Belts run along both sides of a robot's forearm, and each side needs a lid that keeps dust and splashes out and survives a knock from a carton. One design should fit both sides.

Datum is the wrist axis; measure backward and up or down. The forearm's rim is flat, with ends of 57 mm radius centred at 0 and 320 mm back, rising to 66 mm half height at 135 mm. M4 threads lie at 0 and 320 mm (51.5 up and down), 95 mm (57.8), 206 mm (57.0), and on the centreline at each end, 51.5 mm beyond the two centres. The rim is 11 mm wide and carries a gasket, 0.8 mm when squeezed.

Pulley screws stand up to 14 mm proud of the rim. The belt gauge's probe enters by M5 holes at 135 mm, 35 mm up and down. 600 a year.

The outline is the same above and below the centreline, so the same lid turned over serves the other side. That makes 600 a year from one pattern, which suits sand casting; a moulding die would cost too much for that number. A356 dents where a thin plastic lid would crack.

The lid is 18 mm high. With a 3.5 mm roof and the gasket under it, there is 15.3 mm inside, so the tallest screw clears by more than 1 mm. The sides slope in by 12 mm toward the roof, which draws easily from the sand and lets a carton slide off.

The joint face is milled flat for the gasket. Ten M4 screws sit in wells milled down to 4 mm above that face, so their heads are mostly sunk in the slope. Two small bosses under the roof give the M5 gauge ports enough thread.

The part in build123d (millimetres):

```python
"""Side cover."""

from collections import namedtuple
from functools import cache
from math import cos, radians, sin, sqrt, tan
from build123d import *

STOCK = 3
FORK_R = 57
FORK_REAR = -320
FORK_CREST = 66
FORK_CREST_Y = -135
COVER_H, COVER_BEVEL, COVER_T, RIM = 18, 12, 3.5, 11
GROOVE_R, GROOVE_DEPTH, GROOVE_FLARE, GROOVE_TIP = 1.6, 2.2, 7, 0.5
WAYS = {"+X": (1, 0, 0), "-X": (-1, 0, 0), "+Y": (0, 1, 0), "-Y": (0, -1, 0), "+Z": (0, 0, 1), "-Z": (0, 0, -1)}
ACROSS = {"+X": "+Y", "-X": "-Y", "+Y": "-X", "-Y": "+X", "+Z": "+X", "-Z": "+X"}
PITCH = {3: 0.5, 4: 0.7, 5: 0.8, 6: 1, 8: 1.25, 10: 1.5, 12: 1.75, 16: 2}
CLEAR = {3: 3.4, 4: 4.5, 5: 5.5, 6: 6.6, 8: 9, 10: 11, 12: 13.5, 16: 18}
MIDDLE = [(0, 0)]
UP = (Align.CENTER, Align.CENTER, Align.MIN)
CUT = Mode.SUBTRACT
Cut = namedtuple("Cut", "kind name places size depth core lead pitch hole", defaults=(0, 0, 0, 0))


def on(way, level, points=MIDDLE, frame=Location()):
    """Places on the face that looks along way at that level; points are the other two coordinates."""
    k = "XYZ".index(way[1])
    return [frame * Plane((*p[:k], level, *p[k:]), WAYS[ACROSS[way]], WAYS[way]).location for p in points]


def faced(name, places, size, stock=STOCK + 2):
    """A flat that is open all round; size is a diameter or (length, width)."""
    return Cut("face", name, places, size, stock)


def bored(name, places, d, depth, core=0, lead=0):
    """A flat-bottomed round seat; core is open already, lead is the chamfer of a fit."""
    return Cut("bore", name, places, d, depth, core, lead)


def groove_flank(d):
    """One side of the groove on +x: where its root arc ends, where its flank ends, and where its tip arc leaves the rim."""
    up, out = (Vector(1, 0).rotate(Axis.Z, GROOVE_FLARE + quarter) for quarter in (0, 90))
    root = Vector(d / 2 - GROOVE_DEPTH + GROOVE_R, 0) + out * GROOVE_R
    beside = root + out * GROOVE_TIP
    flank = up * (sqrt((d / 2 + 0.02 - GROOVE_TIP) ** 2 - beside.dot(out) ** 2) - beside.dot(up))
    return root, root + flank, beside + flank + (beside + flank).normalized() * GROOVE_TIP


def drilled(name, places, d, depth):
    return Cut("drill", name, places, d, depth)


def tapped(name, places, d, depth, pitch=0):
    pitch = pitch or PITCH[d]
    return Cut("tap", name, places, d, depth, pitch=pitch, hole=depth + 2.5 * pitch)


def outline(points, plane=Plane.XY):
    """A sketch through corners (a, b) or (a, b, radius)."""
    area = sum(p[0] * q[1] - p[1] * q[0] for p, q in zip(points, [*points[1:], points[0]]))
    with BuildSketch(plane) as shape:
        Polygon(*[p[:2] for p in points][:: 1 if area > 0 else -1], align=None)
        for a, b, radius in (p for p in points if len(p) > 2):
            fillet(shape.vertices().sort_by_distance((a, b))[0], radius)
    return shape.sketch


def spin(points, place=Location(), mode=Mode.ADD):
    """Revolves corners (radius, z) about the Z of place, in the part that is being built."""
    revolve(place * outline(points, Plane.XZ), Axis.Z.located(place), mode=mode)


def disc(d, z0, z1, places=(Location(),), mode=Mode.ADD):
    with Locations(*places), Locations((0, 0, z0)):
        Cylinder(d / 2, z1 - z0, align=UP, mode=mode)


def room(cut):
    """What one feature takes away, with its mouth on z = 0."""
    if cut.kind in ("face", "pocket"):
        with BuildPart() as taken:
            with BuildSketch():
                if not isinstance(cut.size, tuple):
                    Circle(cut.size / 2)
                elif cut.kind == "face":
                    Rectangle(*cut.size)
                elif cut.size[1] > 2 * cut.size[2]:
                    RectangleRounded(*cut.size)
                else:
                    SlotOverall(*cut.size[:2])
            extrude(amount=cut.depth if cut.kind == "face" else -cut.depth)
        return taken.part
    r = cut.size / 2
    if cut.kind in ("spigot", "groove"):
        with BuildPart() as taken:
            with BuildSketch():
                if cut.kind == "groove":
                    root, flank, tip = groove_flank(cut.size)
                    with BuildLine():
                        mirror([Line(root, flank), RadiusArc(flank, tip, -GROOVE_TIP), Line(tip, (r + 1, 0))], Plane.XZ)
                        ThreePointArc(root, (r - GROOVE_DEPTH, 0), (root.X, -root.Y))
                    make_face()
                else:
                    Circle(cut.core / 2)
                    Circle(r, mode=CUT)
            extrude(amount=-cut.depth)
        return taken.part
    points = [(0, 0), *([(r + cut.lead, 0), (r, -cut.lead)] if cut.lead else [(r, 0)]), (r, -cut.depth)]
    if cut.hole:
        r -= cut.pitch / 2 or 0.1
        points += [(r, -cut.depth), (r, -cut.hole)]
    point = r * tan(radians(20)) if cut.kind != "bore" and r <= 12.5 else 0
    with BuildPart() as taken:
        spin([*points, (0, points[-1][1] - point)])
    return taken.part


def machine(cuts):
    """Takes the features out of the part that is being built."""
    for holes in (False, True):
        rooms = [(room(cut), cut.places) for cut in cuts if (cut.kind in ("drill", "tap", "ream")) == holes]
        if rooms:
            add([place * taken for taken, places in rooms for place in places], mode=CUT)


def fork_outline(x, inset=0):
    """The forearm and its covers, seen from the side."""
    r, crest = FORK_R - inset, FORK_CREST - inset
    with BuildSketch(Plane.YZ.offset(x)) as shape:
        with BuildLine():
            for y, way in ((0, 1), (FORK_REAR, -1)):
                lean = (FORK_CREST - FORK_R) / abs(y - FORK_CREST_Y)
                a, b = y + way * r * sin(lean), r * cos(lean)
                ThreePointArc((a, b), (y + way * r, 0), (a, -b))
                for side in (1, -1):
                    Line((a, side * b), (FORK_CREST_Y, side * crest))
        make_face()
    return shape.sketch


PROBE_PORTS = [(FORK_CREST_Y, -35), (FORK_CREST_Y, 35)]


@cache
def cover_skin():
    with BuildPart() as skin:
        loft([fork_outline(-2, -0.1), fork_outline(3, 0.1), fork_outline(COVER_H, COVER_BEVEL)], ruled=True)
    return skin.part


@cache
def cover_core():
    with BuildPart() as core:
        loft([fork_outline(-22, RIM + 2), fork_outline(-2, RIM), fork_outline(COVER_H - COVER_T, RIM + 3)], ruled=True)
        disc(12, COVER_H - 8, COVER_H, on("+X", 0, PROBE_PORTS), CUT)
    return core.part


def on_rim(y):
    """How high the middle of the forearm's rim lies there."""
    end = 0 if y > FORK_CREST_Y else FORK_REAR
    return FORK_R - RIM / 2 + (FORK_CREST - FORK_R) * (y - end) / (FORK_CREST_Y - end)


COVER_SCREWS = [(y, side * on_rim(y)) for y in (0, -95, -206, FORK_REAR) for side in (1, -1)] + [(on_rim(0), 0), (FORK_REAR - on_rim(0), 0)]
COVER_SEAT = 4
COVER_CUTS = [faced("joint", on("-X", 0, [(FORK_REAR / 2, 0)]), (440, 140), STOCK), drilled("screws", on("-X", 0, COVER_SCREWS), CLEAR[4], COVER_SEAT + 1),
              bored("screw wells", on("+X", COVER_H, COVER_SCREWS), 7.6, COVER_H - COVER_SEAT), tapped("ports for the belt gauge", on("+X", COVER_H, PROBE_PORTS), 5, 10)]
skin = cover_skin()
core = cover_core()
cuts = COVER_CUTS

with BuildPart() as piece:
    add(skin)
    add(core, mode=CUT)
    machine(cuts)

result = piece.part
```
